The sliding section of a toy crane's boom is split down its middle plane, and 100,000 right halves are needed a year. Drawn out, and measured from a fixed 5 mm post on the boom's axis: the outer boom's bore allows 5.3 mm from the joint and 7.95 mm above and below the axis. Its end is cranked, 25 mm ahead from 6 mm above the axis upward and 35 mm ahead from 5 mm below it downward, and the tail has room to 35 mm behind. The section slides in by 94 mm and must hold at V-notches 7.8 mm apart, 0.9 mm deep; the nearest is 28.5 mm behind the post, and their crests, on a rack 4.6 mm high along the axis, lie 4.9 mm from the joint. A 0.8 mm cord runs inside and drops the hook, with 0.5 N, 146.5 mm ahead. Screws of 2.3 mm come through the left half 145 mm ahead, 2.5 mm above the axis, and 8 mm behind, 1.5 mm below it; that half meets their bosses 1.5 mm and 1.3 mm past the joint. Children press on the head with up to 10 N.

The post is both guide and stop, so the bar has a slot 5.5 mm high, whose rear end meets the post when the boom is drawn out. The bar's half is 5 mm thick and 15.5 mm high, with 1.3 mm walls that leave a channel for the cord.

ABS allows a spring in the same moulding. Two slits free a tongue at the tail, 8 mm wide and 1.3 mm thick, with a ridge that sinks 0.85 mm into the notches. Bent over 14.5 mm, it strains 1.5 × 1.3 × 0.85 / 14.5² = 0.8 %, which ABS stands many times.

Pressing 10 N on the head bends the bar most at the outer boom's mouth: 10 × 121 = 1,210 N mm, about 5 N/mm² with both halves sharing.

In the head, the front screw's boss doubles as the guide that the cord runs over. Strips along the seams set the halves to each other.

The model, in FreeCAD:

```python
"""Inner boom right half, drawn out.

x runs ahead and y up from the boom's pivot, so that the fixed post stands at STOP; z runs outward from the joint.
"""

import math
import FreeCAD as App
import Part
from FreeCAD import Vector

WALL, DRAFT, DEEP = 1.5, 1, 0.6  # DEEP: the draft of bosses and bores
S_BOSS = 4.8
S_PILOT = 1.85
SIDES = (-1, 1)
AXIS = 35
TUBE_H = 10.5
BAR_W = 5
BAR_H = 7.75
HEAD_TOP = 48
COLLAR = 176
COLLAR_W = 6
STROKE = 94
STOP = (157, AXIS)
HEAD_X = 305.5
HEAD_W = 7
HEAD_BOTTOM = 19.5
EYE_X = 303.5
BAR_TAIL, SLOT_W, BAR_SCREW, GUIDE = 126, 5.5, (149, AXIS - 1.5), (302, AXIS + 2.5)
NOTCH = BAR_TAIL + 2.5
CATCH = 0.85
CLICK_ROOT = BAR_TAIL + 17
RACK_Z, TAIL_W, TAIL_SEAT = BAR_W - 0.1, BAR_W - 0.4, 2.6  # the rack's crest, the sunk face that clears it, and the seat of the screw there
BAR_KEYS = (170, 205, 240, 268)
KEY_L = 8
KEY_H = 1.5


def rect(x0, x1, y0, y1):
    y0, y1 = sorted((y0, y1))
    return [(x0, y0), (x1, y0), (x1, y1), (x0, y1)]


def inset(corners, by):
    """The corners of a counterclockwise outline, moved inward with its sides."""
    points = [Vector(x, y, 0) for x, y in corners]
    sides = [(b - a).normalize() for a, b in zip(points, points[1:] + points[:1])]
    moved = []
    for i, point in enumerate(points):
        before, after = sides[i - 1], sides[i]
        p = point + (after - before) * (by / before.cross(after).z)
        moved.append((p.x, p.y))
    return moved


def prism(corners, z0, z1, draft=DRAFT):
    """The outline, extruded from z0 to z1 and narrowing by the draft."""
    by = abs(z1 - z0) * math.tan(math.radians(draft))
    base = [Vector(x, y, z0) for x, y in corners]
    end = [Vector(x, y, z1) for x, y in inset(corners, by)]
    outlines = [base, end]
    outlines += [[base[i - 1], base[i], end[i], end[i - 1]] for i in range(len(base))]
    faces = [Part.Face(Part.makePolygon(o + [o[0]])) for o in outlines]
    return Part.Solid(Part.Shell(faces))


def rounded(corners, radius, z0, z1, draft=DRAFT):
    """A prism with round corners, whose radius at z0 shrinks by the draft."""
    by = abs(z1 - z0) * math.tan(math.radians(draft))
    up = Vector(0, 0, 1)
    points = [Vector(x, y, 0) for x, y in corners]
    outward = [(b - a).cross(up).normalize() for a, b in zip(points, points[1:] + points[:1])]
    centres = [Vector(x, y, 0) for x, y in inset(corners, radius)]
    faces = []
    caps = [], []
    for i, centre in enumerate(centres):
        before, after = outward[i - 1], outward[i]
        following = centres[(i + 1) % len(centres)]
        middle = (before + after).normalize()
        rows = []
        for cap, z, r in zip(caps, (z0, z1), (radius, radius - by)):
            level = Vector(0, 0, z)
            a = centre + level + before * r
            b = centre + level + after * r
            c = following + level + after * r
            cap.append(Part.Arc(a, centre + level + middle * r, b).toShape())
            cap.append(Part.makeLine(b, c))
            rows.append((a, b, c))
        (a0, b0, c0), (a1, b1, c1) = rows
        turn = math.degrees(before.getAngle(after))
        faces.append(Part.makeLine(a0, a1).revolve(centre, up, turn))
        faces.append(Part.Face(Part.makePolygon([b0, c0, c1, b1, b0])))
    faces += [Part.Face(Part.Wire(cap)) for cap in caps]
    return Part.Solid(Part.Shell(faces))


def boss(body, place, root, tip, depth):
    """A screw boss that stands on z = root, with its pilot bore."""
    slope = math.tan(math.radians(DEEP))
    foot = Vector(*place, tip)
    up = Vector(0, 0, 1)
    post = Part.makeCone(S_BOSS / 2, S_BOSS / 2 + (root - tip) * slope, root - tip, foot, up)
    bore = Part.makeCone(S_PILOT / 2, S_PILOT / 2 - depth * slope, depth, foot, up)
    return body.fuse(post).cut(bore)


def zed(x, width, high):
    """The cranked band of a collar."""
    return [
        (x, AXIS + high), (x, AXIS + 6), (x + 10, AXIS - 5), (x + 10, AXIS - high),
        (x + 10 + width, AXIS - high), (x + 10 + width, AXIS - 5), (x + width, AXIS + 6), (x + width, AXIS + high),
    ]


def up_to(x0, x, high):
    """A length of boom from x0 to the cranked line at x."""
    return [
        (x0, AXIS - high), (x0, AXIS + high), (x, AXIS + high),
        (x, AXIS + 6), (x + 10, AXIS - 5), (x + 10, AXIS - high),
    ]


def head(z0, z1, by=0, draft=DRAFT):
    """The head from z0 to z1, its outline inset by an amount."""
    corners = inset(
        [(HEAD_X - 8, HEAD_BOTTOM), (HEAD_X + 8, HEAD_BOTTOM), (HEAD_X + 11.3, HEAD_TOP), (HEAD_X - 11.3, HEAD_TOP)],
        by,
    )
    return rounded(corners, 2 - by, z0, z1, draft)


def slot(height, margin=0):
    """The slot, widening upward, with a margin around it."""
    x0, x1 = STOP[0] - SLOT_W / 2 + 0.2, STOP[0] + STROKE + 4
    half = SLOT_W / 2 + margin
    outline = rect(x0 - margin, x1 + margin, AXIS - half, AXIS + half)
    return rounded(outline, half - 0.05, 0, height, -DRAFT)


start = COLLAR + COLLAR_W + STROKE
top = BAR_H - BAR_W * math.tan(math.radians(DRAFT))
section = [(-BAR_H, 0), (BAR_H, 0), (top, BAR_W), (-top, BAR_W), (-BAR_H, 0)]
profile = Part.makePolygon([Vector(BAR_TAIL - 1, AXIS + y, z) for y, z in section])
bar = Part.Face(profile).extrude(Vector(HEAD_X - BAR_TAIL + 2, 0, 0))
long_edges = [e for e in bar.Edges if e.BoundBox.ZMin > BAR_W - 0.01 and e.BoundBox.XLength > 1]
bar = bar.makeFillet(0.8, long_edges)
# The ends have their draft too
bar = bar.common(prism(rect(BAR_TAIL, HEAD_X, AXIS - 2 * BAR_H, AXIS + 2 * BAR_H), 0, BAR_W + 1))
bar = bar.fuse(prism(up_to(HEAD_X, start + 2, 9.3), 0, BAR_W + 1))

# Collar
high, wide = TUBE_H + 1, BAR_W + 2
bar = bar.fuse(prism(zed(start, COLLAR_W, high), 0, wide))
for rib in (start, start + COLLAR_W - 1.6):
    bar = bar.fuse(prism(zed(rib, 1.6, high + 1.5), 0, wide + 0.7))

# Head
bar = bar.fuse(head(0, HEAD_W + 0.5))
bar = bar.cut(head(HEAD_W, HEAD_W + 0.5, 1.7, 0))

# The cord's way: through the bar and the head, and out of the eye
bar = (
    bar.cut(prism(rect(BAR_TAIL - 1, HEAD_X, AXIS - BAR_H + 1.3, AXIS + BAR_H - 1.3), 0, BAR_W - 1.3))
    .cut(head(0, HEAD_W - 1.4, WALL))
    .cut(prism(up_to(HEAD_X, COLLAR + STROKE + 7.5, 8), 0, BAR_W - 0.4))
    .cut(Part.makeCylinder(2.4 / 2, 3, Vector(EYE_X, HEAD_BOTTOM + 2, 0), Vector(0, -1, 0)))
)

# The tail's middle is sunk to pass the rack
bar = bar.fuse(prism(rect(BAR_TAIL, STOP[0], AXIS - BAR_H + 1, AXIS + BAR_H - 1), TAIL_W - 1.3, BAR_W - 1, 0))
bar = bar.cut(prism(rect(BAR_TAIL, STOP[0], AXIS - 4, AXIS + 4), TAIL_W, BAR_W, 0))
bar = bar.fuse(slot(BAR_W - 1, 1.2)).cut(slot(BAR_W))

# Click tongue
for s in SIDES:
    bar = bar.cut(prism(rect(BAR_TAIL - 1, CLICK_ROOT, AXIS + s * 4, AXIS + s * 5.2), TAIL_W - 1.3, BAR_W, 0))
bar = bar.fuse(prism(rect(NOTCH - 2.3, NOTCH + 2.3, AXIS - 3.7, AXIS + 3.7), TAIL_W, RACK_Z + CATCH, 60))

bar = boss(bar, GUIDE, HEAD_W - 1, -WALL, 7)  # the cord runs over it
bar = boss(bar, BAR_SCREW, TAIL_W - 1, 1.3 - TAIL_SEAT, BAR_W + 1.3)

# Short strips along the boom's upper and lower seam
for x in BAR_KEYS:
    for s in SIDES:
        inner = AXIS + s * (BAR_H - 2.3)
        root = rect(x - KEY_L / 2, x + KEY_L / 2, inner, AXIS + s * (BAR_H - 1))
        key = rect(x - KEY_L / 2, x + KEY_L / 2, inner, AXIS + s * (BAR_H - 1.35))
        bar = bar.fuse(prism(root, 0, BAR_W - 1, -DRAFT)).fuse(prism(key, 0, -KEY_H, 3))

result = bar.removeSplitter()
Part.show(result)
```
